Design the left half of the case round a toy car's flywheel gears. The case must hold three shafts in line and keep fluff out. Datum in mm: x 0 at the joint with the right half, x outward; y rearward from the axle, z up from the floor.

- Axle: 2 mm, passes right through at (0, 11.5).
- Two shafts: 1.5 mm, ending at x 8.5, at (-6.15, 19.7) and (-12.3, 11.5). The second turns at 10,500 rpm.
- Gears: up to 8.3 in radius, reaching x 6.7.
- Right half: outline of radius 10 round the three centres. It has 1.6 holes, 3 deep, at (-22, 7.8) and (10, 7.8), and a 1.6 pilot for a screw at (-19.1, 23).
- Chassis: a deck at z 5.8 to stand on, with a window that leaves x 8.2.

Loads are a few N mm of gear torque. We make 300,000 cars a year, with one of these in each.

Loads are small and the price is a toy's, so the steel shafts run directly in the moulded ABS, without bushes. The wall is 1.1 mm thick. The outside ends at x 8.1 to pass the chassis window, which puts the inner face at 7.0, 0.3 mm clear of the gears.

A wall that thin is too short a bearing, so bosses stand outside it. The axle gets a 2.1 mm bore 3.5 mm long. The two shafts get blind 1.6 mm holes that end at x 8.6, so the closed ends also limit their end float to 0.1 mm on this side.

The gear centres depend on both halves lining up. Two 1.5 mm pegs therefore enter the other half's holes, 32 mm apart. They grow from ears that also stand on the deck. One screw ear, 1.3 mm thick, closes the case at the top front.

CAD program (CadQuery, mm):

```python
"""Gear cover."""

import math
import cadquery as cq

WALL = 1.3
DRAFT = 1.0
PLAY = 0.2
LEAD_IN = 0.3
SCREW_HOLE_D = 2.2
BOSS_D = 4.0
PIN_D = 2.0
PIN_BORE = 2.2
TYRE_D = 23
AXLE = (0, TYRE_D / 2)
MODULE = 0.5
WHEEL_TEETH = 32
PINION_TEETH = 9
CENTRES = MODULE * (WHEEL_TEETH + PINION_TEETH) / 2
IDLER, FLYWHEEL = (AXLE[0] - 0.6 * CENTRES, AXLE[1] + 0.8 * CENTRES), (AXLE[0] - 1.2 * CENTRES, AXLE[1])
SHAFT_D = 1.5
SHAFT_LENGTH = 17
GEAR_PLAY = 0.1
CASE_R, CASE_X, CASE_WALL, CASE_BOSS_X, SHAFT_BOSS_X = 10, 8.1, 1.1, 10.5, 9.5
CASE_PEGS, CASE_SCREW, CASE_EAR_R, CASE_EAR_X = [(-22, 7.8), (10, 7.8)], (-19.1, 23), 2.0, 3
DECK_Z = 5.8


def polar(radius, angle, about=(0, 0)):
    return about[0] + radius * math.cos(math.radians(angle)), about[1] + radius * math.sin(math.radians(angle))


def inset(points, by):
    """The outline with every side moved inward."""
    corners = [cq.Vector(*p) for p in points]
    sides = [b - a for a, b in zip(corners, corners[1:] + corners[:1])]
    way = math.copysign(1, sum(a.cross(s).z for a, s in zip(corners, sides)))
    normals = [cq.Vector(-s.y, s.x).normalized() * way for s in sides]
    moved = [p + (a + b) * (by / (1 + a.dot(b))) for p, a, b in zip(corners, normals[-1:] + normals, normals)]
    return [(p.x, p.y) for p in moved]


def peg(centre, d, start, end):
    """A round boss, d across at its start, which narrows by its draft toward its end."""
    length = end - start
    tip = d / 2 - length * math.tan(math.radians(DRAFT))
    return cq.Solid.makeCone(d / 2, tip, length, cq.Vector(start, *centre), cq.Vector(1, 0, 0))


def case_outline(wall=0.0):
    """The gear case seen from the side: round each of its three shafts, four curve points to a shaft."""
    centres, r, points = [AXLE, IDLER, FLYWHEEL], CASE_R - wall, []
    ways = [math.degrees(math.atan2(b[1] - a[1], b[0] - a[0])) - 90 for a, b in zip(centres, centres[1:] + centres[:1])]
    for centre, a, b in zip(centres, ways[-1:] + ways, ways):
        start, end = polar(r, a, centre), polar(r, b, centre)
        handle = r * 4 / 3 * math.tan(math.radians((b - a) % 360 / 4))
        points += [start, polar(handle, a + 90, start), polar(handle, b - 90, end), end]
    return points


def case_wire(points, x):
    return (
        cq.Workplane("YZ", origin=(x, 0, 0))
        .bezier(points[:4])
        .lineTo(*points[4])
        .bezier(points[4:8])
        .lineTo(*points[8])
        .bezier(points[8:])
        .close()
        .val()
    )


def case_block(wall, length):
    """The gear case as a solid block, which narrows by its draft."""
    points = case_outline(wall)
    narrow = inset(points, length * math.tan(math.radians(DRAFT)))
    return cq.Solid.makeLoft([case_wire(points, 0), case_wire(narrow, length)], True)


inner = CASE_X - CASE_WALL
case = cq.Workplane(obj=case_block(0, CASE_X))
for y, z in CASE_PEGS:
    way = math.copysign(1, IDLER[0] - y)
    tip, root = y - way * CASE_EAR_R, y + way * 3
    case = case.union(
        cq.Workplane("YZ")
        .polyline([(tip, DECK_Z), (tip, z + 1), (y - way, z + CASE_EAR_R), (root, z + CASE_EAR_R), (root, DECK_Z)])
        .close()
        .extrude(CASE_EAR_X)
    )
web = (
    cq.Workplane("YZ")
    .transformed(offset=(CASE_SCREW[0], CASE_SCREW[1], 0), rotate=(0, 0, -37))
    .center(1.5, 0)
    .rect(3, BOSS_D)
    .extrude(WALL, taper=DRAFT)
)
case = case.union(web).union(cq.Workplane(obj=peg(CASE_SCREW, BOSS_D + 2 * PLAY, 0, WALL)))
case = case.cut(cq.Workplane("YZ").center(*CASE_SCREW).circle(SCREW_HOLE_D / 2).extrude(WALL))
case = case.cut(cq.Workplane(obj=case_block(CASE_WALL, inner)))

# bearings of the axle, and blind ones of the two shafts
case = case.union(cq.Workplane(obj=peg(AXLE, PIN_BORE + 2.4, inner, CASE_BOSS_X)))
bore_r = (PIN_D + GEAR_PLAY) / 2
case = case.cut(
    cq.Workplane("XY")
    .polyline([
        (inner, 0),
        (inner, bore_r + LEAD_IN),
        (inner + LEAD_IN, bore_r),
        (CASE_BOSS_X, bore_r),
        (CASE_BOSS_X, 0),
    ])
    .close()
    .revolve(360, (0, 0, 0), (1, 0, 0))
    .translate((0, *AXLE))
)
for centre in (IDLER, FLYWHEEL):
    case = case.union(cq.Workplane(obj=peg(centre, BOSS_D, inner, SHAFT_BOSS_X)))
    case = case.cut(
        cq.Workplane("YZ").center(*centre).circle((SHAFT_D + GEAR_PLAY) / 2).extrude((SHAFT_LENGTH + PLAY) / 2)
    )
case = case.union(cq.Workplane("YZ").pushPoints(CASE_PEGS).circle(SHAFT_D / 2).extrude(0.4 - CASE_EAR_X))

result = case
```
